This piece closes the back of a car instrument cluster and supports its circuit board. Datum, mm: dial face z=0, midway between main hubs; y up, rear negative.

The polypropylene housing ends in a flange at z=-14. Its right half has corners (x,y,radius) (0,89.5,530), (78,79,6), (78,58,4.5), (138,58,55), (138,-63,55), all grown by 2.8. Six barbed arms, 9 wide and 2.4 thick, come back from it at (±40,72), (±104,14), (±64,-56). Barbs pointing away from y=0 catch at z=-25.4; arms end at z=-29.

The board's back is at z=-15.6. Motors behind it reach z=-24.6; their shafts are at (±80,0) and (0,39), and a rod must back each one during assembly. Screws 2.9x16 at (±60,64), (±45,-50) enter bosses between z=-9 and 0. Round each boss a tube of the housing ends at z=-14 and carries the board's front. A finger loads the board with about 3 N at (34,-45). The harness plug needs 26x21 at (0,68).

Warm, damp air must escape. Up to 85 °C; 300,000 a year.

Polypropylene suits a cover that must grow with a polypropylene housing, and it moulds cheaply in one pull. The wall is 2 mm, the back lies at z=-30, and the sides lean 12°.

Each screw sits in a well whose 2 mm floor lands on the board. The screw therefore clamps the board directly instead of bowing the cover. The head seats at z=-17.6, which puts 7.4 mm of screw into the boss.

The six arms latch in sunk wells, so their ends stay 1 mm inside the back. The plug has a walled well down to the board. A hollow Ø6 post backs the board where the finger presses; three more support it at the mirrored place and near both ends.

Ø5 holes behind the shafts admit the assembly rods. Ten slots, 2.5 x 18 mm, let damp air out. All openings lie along the pull, so the tool needs no slides.

The model, in FreeCAD:

```python
"""Rear cover."""

import FreeCAD as App
import Part
from FreeCAD import Vector
from math import radians, tan

WALL, RIB, PLAY = 2, 1.5, 0.2
DRAFT = 1
SIDES = (-1, 1)
HUB_X, FUEL_Y = 80, 39
TACHO, SPEEDO, FUEL = (-HUB_X, 0), (HUB_X, 0), (0, FUEL_Y)
HUBS = (TACHO, SPEEDO, FUEL)
LOBE_X, LOBE_Y, LOBE_R = 138, 58, 55  # dial and housing round the main gauges
STALK_AT = (34, -45)
CASE_CORNERS = [(0, 89.5, 530), (78, 79, 6), (78, LOBE_Y, 4.5), (LOBE_X, LOBE_Y, LOBE_R), (LOBE_X, -63, LOBE_R)]
FLANGE_W, BOARD_Z, BOARD_T = 2.8, -14, 1.6
BOARD_BACK = BOARD_Z - BOARD_T
COVER_Z, COVER_DRAFT = -30, 12
SCREWS = [(s * x, y) for s in SIDES for x, y in ((60, 64), (45, -50))]
SCREW_D = 2.9
WELL_D = 7
SCREW_SEAT = BOARD_BACK - WALL
COVER_POSTS, POST_D, ANVIL_D = [(s * x, y) for s in SIDES for x, y in (STALK_AT, (128, 0))], 6, 5
PLUG_AT, PLUG_OPENING = (0, 68), (26, 21)  # takes a latching Mini-Fit Jr. 2 x 3 plug, 4.2 mm pitch, whose latch is pressed outside the cover
VENTS, VENT = [(s * x, -38) for s in SIDES for x in range(64, 97, 8)], (2.5, 18)
HOOK_W = 9
COVER_HOOK_T = 2.4
BARB = 1.4
NOSE = 3.6
COVER_CATCH = COVER_Z + NOSE + 1
COVER_HOOKS = [(s * x, y, way, COVER_CATCH) for s in SIDES for x, y, way in ((40, 72, 1), (104, 14, 1), (64, -56, -1))]


def lean(height, angle=DRAFT):
    return abs(height) * tan(radians(angle))


def prism(corners, grow, z0, z1, angle=DRAFT):
    """The outline, drawn from z0 to z1, narrowing by the draft angle."""
    ends = [outline(corners, grow, z0), outline(corners, grow - lean(z1 - z0, angle), z1)]
    return Part.makeLoft(ends, True, True)


def rectangle(x0, x1, y0, y1, z):
    return Part.makePolygon([Vector(x0, y0, z), Vector(x1, y0, z), Vector(x1, y1, z), Vector(x0, y1, z), Vector(x0, y0, z)])


def block(x0, x1, y0, y1, z0, z1):
    less = lean(z1 - z0)
    ends = [rectangle(x0, x1, y0, y1, z0), rectangle(x0 + less, x1 - less, y0 + less, y1 - less, z1)]
    return Part.makeLoft(ends, True, True)


def pin(at, d, z0, z1):
    way = Vector(0, 0, 1 if z1 > z0 else -1)
    return Part.makeCone(d / 2, d / 2 - lean(z1 - z0), abs(z1 - z0), Vector(*at, z0), way)


def slot(x, y):
    r = VENT[0] / 2
    h = VENT[1] / 2 - r
    a, b = Vector(x + r, y - h, COVER_Z), Vector(x + r, y + h, COVER_Z)
    c, d = Vector(x - r, y + h, COVER_Z), Vector(x - r, y - h, COVER_Z)
    sides = [
        Part.LineSegment(a, b),
        Part.Arc(b, Vector(x, y + h + r, COVER_Z), c),
        Part.LineSegment(c, d),
        Part.Arc(d, Vector(x, y - h - r, COVER_Z), a),
    ]
    return Part.Face(Part.Wire([side.toShape() for side in sides])).extrude(Vector(0, 0, WALL))


def outline(corners, grow, z):
    """A symmetric outline from the rounded corners (x, y, radius) of its right half."""
    corners = [*corners, *[(-x, y, r) for x, y, r in reversed(corners) if x]]
    points = [Vector(x, y, z) for x, y, _ in corners]
    up = Vector(0, 0, 1)
    arcs = []
    for i, (_, _, r) in enumerate(corners):
        # outward normals of the sides that meet at the corner
        n1 = up.cross(points[i] - points[i - 1]).normalize()
        n2 = up.cross(points[(i + 1) % len(points)] - points[i]).normalize()
        if n1.cross(n2).z > 0:  # an inside corner
            r = -r
        centre = points[i] - (n1 + n2) * (r / (1 + n1.dot(n2)))
        arcs.append([centre + n * (r + grow) for n in (n1, (n1 + n2).normalize(), n2)])
    edges = []
    for arc, following in zip(arcs, arcs[1:] + arcs[:1]):
        edges += [Part.Arc(*arc).toShape(), Part.LineSegment(arc[2], following[0]).toShape()]
    return Part.Wire(edges)


def station(shape, x, y, way, catch):
    return shape.rotated(Vector(0, 0, 0), Vector(0, 0, 1), 90 - 90 * way).translated(Vector(x, y, catch))


def hook_way(z0, z1):
    """The opening that a hook passes, with room for the arm to bend; it narrows from z0 to z1."""
    more = lean(z1 - z0)
    return block(-HOOK_W / 2 - 0.6 - more, HOOK_W / 2 + 0.6 + more, -COVER_HOOK_T - BARB - 0.4 - more, PLAY + lean(z0), z0, z1)


def cover_room():
    return prism(CASE_CORNERS, FLANGE_W - WALL, BOARD_Z, COVER_Z + WALL, COVER_DRAFT)


def wells(wall):
    """The cover's wells round the plug, the screws and the barbs: their rooms, or with a wall their outsides."""
    (x, y), (w, h), half = PLUG_AT, PLUG_OPENING, HOOK_W / 2 + 1.2 + wall
    barb_well = block(-half, half, -COVER_HOOK_T - BARB - 1 - wall, 2.6 + wall, COVER_Z - COVER_CATCH, wall)
    return [block(x - w / 2 - wall, x + w / 2 + wall, y - h / 2 - wall, y + h / 2 + wall, COVER_Z, BOARD_BACK),
            *[pin(at, WELL_D + 2 * wall, COVER_Z, BOARD_BACK if wall else SCREW_SEAT) for at in SCREWS],
            *[station(barb_well, *place) for place in COVER_HOOKS]]


def cover_holes():
    return [*[station(hook_way(0, RIB), *place) for place in COVER_HOOKS],
            *[pin(at, SCREW_D + 0.6, SCREW_SEAT, BOARD_BACK) for at in SCREWS]]


inside = COVER_Z + WALL
cover = prism(CASE_CORNERS, FLANGE_W, BOARD_Z, COVER_Z, COVER_DRAFT)
back = min(cover.Faces, key=lambda face: face.CenterOfMass.z)
cover = cover.makeChamfer(1, back.Edges)
cover = cover.fuse(prism(CASE_CORNERS, FLANGE_W + PLAY, BOARD_Z, BOARD_Z - WALL))
cover = cover.cut(cover_room())
# posts that back the board
for at in COVER_POSTS:
    cover = cover.fuse(pin(at, POST_D, inside, BOARD_BACK))
    cover = cover.cut(pin(at, POST_D - 2.8, BOARD_BACK, inside))
# wells, vents, and holes for the anvils that back the motors while the pointers are pressed on
for well in wells(RIB):
    cover = cover.fuse(well)
cover = cover.removeSplitter()
for room in wells(0) + cover_holes():
    cover = cover.cut(room)
for at in VENTS:
    cover = cover.cut(slot(*at))
for at in HUBS:
    cover = cover.cut(Part.makeCylinder(ANVIL_D / 2, WALL, Vector(*at, COVER_Z)))

result = cover.removeSplitter()
Part.show(result)
```
